A mincer's feed tray stands on the neck of the casting and must lift straight off without tools. This part locates it there and leads the meat down.

Heights are from the top of the neck. The neck has a machined bore, 50.3 mm across and 50 deep, with a 1.5 mm chamfer at its mouth that makes room for a weld bead under the disc. Above the neck lie a 2 mm disc and then the tray's 1 mm floor, both 304 stainless with a 50 mm hole; the part is joined to both and must end flush with the floor. A 47 mm plastic pusher slides through. By the guarding rule the opening may be 52 mm at most.

A hand on the tray's rim tips it with 11.6 N m, and the tray should stay level within half a degree. Meat, daily washing. 3,000 a year.

Stock 304 tube, 50 × 1 mm, sawn to length, sized and deburred, meets every interface without machining. The 1 mm wall matches the tray's sheet, which makes for an even TIG weld, and leaves a 48 mm opening: within the rule, and 0.5 mm clear of the pusher all round.

The length is 50 mm. Three of these pass through disc and floor, and 47 sit in the neck, 3 mm short of the bottom of the bore. Below the chamfer, 45.5 mm of the tube are guided. With 0.3 mm of play the tray can tilt by 0.3 / 45.5, or 0.4 degrees. Tube as bought may be 0.25 mm over or under size, though: too thick for the 50 mm holes, or so thin that 0.55 mm of play lets the tray tilt by 0.7 degrees. The outside must therefore be sized to between 49.92 and 50 mm, which keeps the tilt below 0.38 / 45.5, or 0.48 degrees. The tipping moment becomes a pair of side forces of about 11.6 / 0.0455 = 255 N, which is light for a tube of this size. A shorter tube would tilt further and press harder.

CAD program (OpenSCAD, mm):

```openscad
// Tray spout. z = 0 is its lower end, 47 mm below the top of the neck.

$fn = 96;

SPOUT_D = 50;
SPOUT_WALL = 1;
SPOUT_L = 50;

eps = 0.01;

difference() {
    cylinder(d = SPOUT_D, h = SPOUT_L);
    translate([0, 0, -eps])
        cylinder(d = SPOUT_D - 2 * SPOUT_WALL, h = SPOUT_L + 2 * eps);
}
```
